One bolt holds a toy robot's head on its column, and a three-year-old has to fit it from inside the column, which is open at the back and only 21.4 mm wide inside. Measured upward from the inner face of the column's top, the bolt passes 2 mm of wall with a 13.8 mm hole (the hole's upper 0.6 mm is widened to 15.4 mm) and enters the head, where one turn of a right-handed thread, for a bolt 13 mm outside, 11 mm at the root and 3 mm pitch, has its middle at 4.3 mm. The child starts it with finger and thumb, then tightens it to 0.35 N m, about 70 N of clamp, with a cross-bladed screwdriver put up through a 13.8 mm hole in the column's floor; 100,000 are needed a year, from moulds without unscrewing cores.

The narrow column decides the head. A 22 mm flange would not go in, so the 17 mm hexagon bears directly on the wall through a 16 mm washer face. Only about 2 mm is left between its flats and the column's sides, too little to grip it across, so a fingertip in its round 13 mm socket holds the bolt up while the thumb, at the open back, pushes the flats round. A cross slot 10 mm long in the socket's floor takes the screwdriver.

The 13.2 mm collar that centres the bolt is only 1.3 mm long, so that its taper ends before it meets the crest of the head's thread. The shank is 12 mm long, so its thread runs right through the single turn in the head and holds for more than two turns of slackening.

It is ABS, moulded in a tool that splits along the shank, so the outside thread needs no unscrewing; a slide forms the head. A core from the socket leaves walls of about 2 mm round the shank and at the tip.

The model, in build123d:

```python
"""Neck bolt, drawn upside down: the face that bears on the column's wall is at z = 0, and the shank points down."""

from functools import cache
from math import radians, tan
from build123d import *

HOLE_D = 13.8
WALL = 2
DRAFT = 0.6
LEAD_IN = 0.4  # chamfer of the shank's tip
THREAD_D = 13
ROOT_D = 11
LEAD = 3
CREST_W = 0.7
FLANK = 0.4  # slope of each flank
RIDGE_SINK = 0.25  # the ridge's foot lies this far within its shank or bore
RUN_IN = 1.25  # from a bolt's tip to the start of its ridge
HEX_AF = 17
HEX_CORNER_R = 1
HEX_EDGE_R = 0.6
BOLT_HEAD_H = 7.7
FLANGE_D = 22
FLANGE_H = 1.2
WASHER_FACE_H = 0.5  # under a head with no flange
SOCKET_D = 13
SOCKET_FLOOR = 2.6
CROSS_L, CROSS_W, CROSS_DEEP = 10, 2.2, 1.8  # cross slot for the set's screwdriver
CORE_D = 7.2
COLLAR_D = 13.2
TIP_SLOT_W, TIP_SLOT_DEEP = 1.8, 0.8
NECK_BOLT_L = 12
NECK_COLLAR_L = 1.3
JOURNAL_ROOT = 0.6  # chamfer under a collar with a square shoulder; this bolt's collar tapers instead
NUT_MOUTH_D = 13.9


def lean(length, angle=DRAFT):
    return length * tan(radians(angle))


def section(*corners, rounds=(), plane=Plane.XZ):
    """A closed outline; rounds gives (corner number, radius)."""
    with BuildSketch(plane) as outline:
        Polygon(*corners, align=None)
        for number, radius in rounds:
            fillet(outline.vertices().sort_by_distance(Vector(corners[number]))[0], radius)
    return outline.sketch


@cache
def ridge(foot_d, crest_d, angle):
    """A length of thread ridge that starts on +X at z = 0."""
    crest = crest_d / 2
    foot = foot_d / 2 + (RIDGE_SINK if foot_d > crest_d else -RIDGE_SINK)
    half = CREST_W / 2 + FLANK * abs(foot - crest)
    with BuildPart() as coil:
        with BuildLine() as path:
            Helix(LEAD, LEAD * angle / 360, foot)
        sweep(section((foot, -half), (crest, -CREST_W / 2), (crest, CREST_W / 2), (foot, half)), path.wire(), is_frenet=True)
    return coil.part


def shank_turns(length, collar):
    """The turns of a shank that points down from z = 0; the last runs into the collar."""
    count = int((length - RUN_IN - collar + LEAD / 2) / LEAD)
    return [Pos(0, 0, RUN_IN - length + k * LEAD) * Rot(0, 0, 90) * ridge(ROOT_D, THREAD_D, 360) for k in range(count)]


def hexagon(z, turn=0):
    with BuildSketch(Plane.XY.offset(z)) as outline:
        RegularPolygon(HEX_AF / 2, 6, major_radius=False, rotation=turn)
        fillet(outline.vertices(), HEX_CORNER_R)
    return outline.sketch


def tip(z, inward):
    """Corners of a shank's chamfered, slightly pointed end, from the axis outward."""
    r, rise = ROOT_D / 2, lean(ROOT_D / 2)
    return (0, z), (r - LEAD_IN, z + inward * rise), (r, z + inward * LEAD_IN)


def core_hole(mouth, floor):
    narrow = CORE_D / 2 - lean(abs(mouth - floor))
    return section((0, mouth), (CORE_D / 2, mouth), (narrow, floor), (0, floor), rounds=[(2, 1)])


length = NECK_BOLT_L
collar = NECK_COLLAR_L
collar_d = COLLAR_D
head_h = BOLT_HEAD_H
flanged = False
hex_turn = 0
open_tip = False

seat_r, seat_h = (FLANGE_D / 2, FLANGE_H) if flanged else ((HEX_AF - 1) / 2, WASHER_FACE_H)
root_r, collar_r = ROOT_D / 2, collar_d / 2
if collar_d > NUT_MOUTH_D:
    run_out = [(root_r, -collar - JOURNAL_ROOT), (root_r + JOURNAL_ROOT, -collar)]
else:
    run_out = [(root_r, root_r - collar_r - collar)]
shank = [*tip(-length, 1), *run_out, (collar_r, -collar), (collar_r, 0)]
seat = [(seat_r, lean(seat_r - collar_r)), (seat_r, seat_h), (0, seat_h)]
with BuildPart() as part:
    extrude(hexagon(seat_h, hex_turn), head_h - seat_h, taper=DRAFT)
    fillet(part.edges().group_by(Axis.Z)[-1], HEX_EDGE_R)
    revolve(section(*shank, *seat, rounds=[(len(shank), 0.4), (len(shank) + 1, 0.5)][:1 + flanged]), Axis.Z)
    socket_r = SOCKET_D / 2
    revolve(section((0, head_h), (socket_r + 0.3, head_h), (socket_r, head_h - 0.3), (socket_r - lean(head_h), SOCKET_FLOOR), (0, SOCKET_FLOOR), rounds=[(3, 0.8)]), Axis.Z, mode=Mode.SUBTRACT)
    with BuildSketch(Plane.XY.offset(SOCKET_FLOOR)):
        for turn in (0, 90):
            RectangleRounded(CROSS_L, CROSS_W, 0.5, rotation=turn + hex_turn)
    extrude(amount=-CROSS_DEEP, mode=Mode.SUBTRACT)
    if open_tip:
        revolve(core_hole(SOCKET_FLOOR, (WALL - length) / 2), Axis.Z, mode=Mode.SUBTRACT)
        revolve(core_hole(-length, -(WALL + length) / 2), Axis.Z, mode=Mode.SUBTRACT)
    else:
        revolve(core_hole(SOCKET_FLOOR, WALL - length), Axis.Z, mode=Mode.SUBTRACT)
    for turn in shank_turns(length, collar):
        add(turn)
    if open_tip:
        with Locations((0, 0, -length)):
            Box(TIP_SLOT_W, HOLE_D, 2 * TIP_SLOT_DEEP, mode=Mode.SUBTRACT)

result = part.part
```
